A router's beam is bolted to a plate on top of each column. The plate overhangs the column on the outside, and two ribs are to hold the overhang up.

- Column: 190 mm square steel tube. Datum: its outer face, at the underside of the plate.
- The plate is 20 mm thick and reaches 63 mm out.
- Two M12 screws come up through the overhang, 35 mm out and 74 mm either side of the middle. They are tightened from below.
- The ribs stand 32 mm either side of the middle and are welded to plate and column.
- Load on the outer screw pair: 4 kN up or down, from the beam's weight with the head at that end and from its drive's peak force.
- Four a machine, 800 a year.

The load makes 4,000 N × 35 mm = 140 N m, or 70 N m for each rib. Across 90 mm of height and 8 mm of thickness that is only 6.5 MPa in S235. The rib is there so that the weld at the column's top edge isn't bent each time the head reverses.

It is a laser-cut triangle, 52 mm out and 90 mm down. Stopping 11 mm short of the plate's edge leaves room to run the weld round its end. Both points are cut off to 8 mm lands, because a sharp tip would melt away in the weld.

At 8 mm thick and 32 mm off the middle, the rib's face is 29 mm from the nearest screw head, which leaves room for a key.

The model, in build123d:

```python
"""Cap gusset."""

from build123d import *

def both(size):
    return (-size, size)


WALL = 8
CAP_GUSSET = (52, 90)
ACROSS = {"x": Plane.YZ, "y": Plane.XZ, "z": Plane.XY}
ALONG = {"x": Vector(1, 0, 0), "y": Vector(0, 1, 0), "z": Vector(0, 0, 1)}


def outline(points):
    """A sketch through corners (u, v) or (u, v, radius)."""
    with BuildSketch() as sketch:
        with BuildLine():
            Polyline(*[p[:2] for p in points], close=True)
        make_face()
        for p in points:
            if len(p) > 2 and p[2]:
                fillet(sketch.vertices().sort_by_distance(p[:2])[0], p[2])
    return sketch.sketch


def pad(axis, span, sketch, mode=Mode.ADD):
    extrude(Pos(ALONG[axis] * min(span)) * (ACROSS[axis] * sketch), abs(span[1] - span[0]), dir=ALONG[axis], mode=mode)


def prism(axis, span, points, mode=Mode.ADD):
    pad(axis, span, outline(points), mode)


def break_edges(sheet, thickness, size):
    """Chamfers both sides of all that has been cut so far; with no size the sheet stays as it leaves the laser."""
    def is_cut(face):
        lengths = [round(edge.length, 4) for edge in face.edges()]
        return thickness in lengths and 2 * face.area < thickness * sum(lengths)

    if size:
        rims = set(sheet.faces().filter_by(is_cut).edges())
        chamfer([edge for face in sheet.faces() if not is_cut(face) for edge in face.edges() if edge in rims], size)


def gusset(width, height, thickness, land=8, edge=0):
    with BuildPart() as plate:
        prism("y", both(thickness / 2), [(0, 0), (width, 0), (width, -land), (land, -height), (0, -height)])
        break_edges(plate, thickness, edge)
    return plate.part


result = gusset(*CAP_GUSSET, WALL)
```
